In a plug-in relay made 500,000 times a year, this part carries the flux of a 154 ampere-turn coil from the yoke to the armature and holds the coil in place. Along the coil's axis from the yoke's inner face, the yoke reaches 1.5 mm back with a 3.2 mm hole, and the cover leaves 0.7 mm behind it; forward, the coil's bobbin and its insulator fill 13.95 mm, with a bore of 4.6 mm that widens to 4.8 mm at its front end. The closed armature's face stands at 15 mm, where a brass pin 0.05 mm proud of it must land on the core, and two stud heads on the armature come within 4.5 mm of the axis.

Iron, clamp and stop are one headed piece here. C10C is soft enough to upset cold and carries flux well, and it is nickel-plated.

The shaft is 4.5 mm thick, which gives 15.9 mm² and slides into the 4.6 mm bore. Its front end is upset into a pole 8 mm across and 1 mm thick. That takes 1 x (8 / 4.5)² = 3.2 mm of shaft, less than one diameter, so it doesn't buckle in the die. The pole has 50 mm², three times the shaft, which eases the flux across the air gap, and it clears the stud heads by 0.5 mm. Its back holds the bobbin.

The pole's face lies at 14.95 mm, so the proud pin touches it and 0.05 mm stays open between the irons.

At the rear a 3.2 mm tenon passes through the yoke and is riveted to a head 3.9 mm across and 0.35 mm high, half the room there. The 0.65 mm shoulder seats on the yoke and passes flux as well.

CAD program (FreeCAD, mm):

```python
"""Core. Along z, with its shoulder on z = 0."""

import math

import FreeCAD as App
import Part
from FreeCAD import Vector

YOKE_T = 1.5
YOKE_L = 15
CORE_D = 4.5
POLE_D = 8
POLE_T = 1
RESIDUAL_GAP = 0.05
TENON_D, TENON_HEAD_D, TENON_HEAD_H = 3.2, 3.9, 0.35
POLE_X = YOKE_L - RESIDUAL_GAP


def outline(corners):
    """A face from its square corners (u, v, radius), u along x and v along z."""
    points = [Vector(u, 0, v) for u, v, _ in corners]
    edges = []
    last = points[-1]
    for i, (_, _, radius) in enumerate(corners):
        point = points[i]
        if radius:
            back = (points[i - 1] - point).normalize()
            ahead = (points[(i + 1) % len(points)] - point).normalize()
            start = point + back * radius
            middle = point + (back + ahead) * (radius * (1 - math.sqrt(0.5)))
            end = point + ahead * radius
            edges.append(Part.LineSegment(last, start).toShape())
            edges.append(Part.Arc(start, middle, end).toShape())
            last = end
        else:
            edges.append(Part.LineSegment(last, point).toShape())
            last = point
    return Part.Face(Part.Wire(edges))


profile = outline([(0, -YOKE_T - TENON_HEAD_H, 0), (TENON_HEAD_D / 2, -YOKE_T - TENON_HEAD_H, 0.25), (TENON_HEAD_D / 2, -YOKE_T, 0),
                   (TENON_D / 2, -YOKE_T, 0), (TENON_D / 2, 0, 0), (CORE_D / 2, 0, 0.2), (CORE_D / 2, POLE_X - POLE_T, 0.2),
                   (POLE_D / 2, POLE_X - POLE_T, 0.25), (POLE_D / 2, POLE_X, 0.25), (0, POLE_X, 0)])
core = profile.revolve(Vector(0, 0, 0), Vector(0, 0, 1), 360)

result = core
Part.show(result)
```
